At each end of a gripper beam, a fixed bearing unit holds a ball screw and takes its thrust. This plate carries the unit. Positions count from the screw's axis, looking along it.

- Two uprights stand either side, their inner faces at 295 mm and 145 mm. The plate is welded between them, with its outer face flush with theirs.
- A cross member's underside lies 80 mm above the axis.
- Bearing unit: spigot 63 mm in diameter and 30 mm deep, flange 79 mm square. Four M8 screws on an 80 mm circle, at 45 degrees, reach 11 mm past the flange.
- Thrust: 12.4 kN either way if a head jams; next to nothing in normal running.
- Four a year.

A jammed head is the case to survive. The plate then works as a beam between the uprights, with 12.4 kN at 145 mm from one end. It is weakest beside the bore, where 96 mm of its 160 mm height remain. At 15 mm thick it sees about 150 MPa there if the welds hold its ends firmly. With ends free to turn it would reach some 335 MPa, just under yield, so those welds deserve care.

The outline is 440 × 160 mm: the full gap, and 80 mm above and below the axis, up to the cross member. The bore is 64 mm, half a millimetre clear all round the spigot, since welding may shift the plate slightly and the screw must set its own line.

It is laser cut from S355. The four M8 threads go right through and hold the screws' 11 mm.

The model, in CadQuery:

```python
"""Bearing plate. The origin is the middle of its outline, on one face, with y upward; the screw's axis stands at x = 75, y = 0."""

import cadquery as cq

SUPPORT_SPIGOT = 63
SUPPORT_SCREW = 8
SUPPORT_SCREW_CIRCLE = 80
BEAM_TOP = 2450
CHORD_Y = 260
TOP_CHORD_W, TOP_CHORD_H = 80, 80
SCREW_Y = 75
SCREW_Z = 2290
BEARING_PLATE_L = 2 * CHORD_Y - TOP_CHORD_W
BEARING_PLATE_W = 2 * (BEAM_TOP - TOP_CHORD_H - SCREW_Z)
BEARING_PLATE_T = 15

result = (
    cq.Workplane("XY")
    .box(BEARING_PLATE_L, BEARING_PLATE_W, BEARING_PLATE_T, centered=(True, True, False))
    .faces(">Z")
    .workplane(origin=(SCREW_Y, 0, 0))
    .hole(SUPPORT_SPIGOT + 1)
    .polarArray(SUPPORT_SCREW_CIRCLE / 2, 45, 360, 4)
    .hole(SUPPORT_SCREW)
)
```
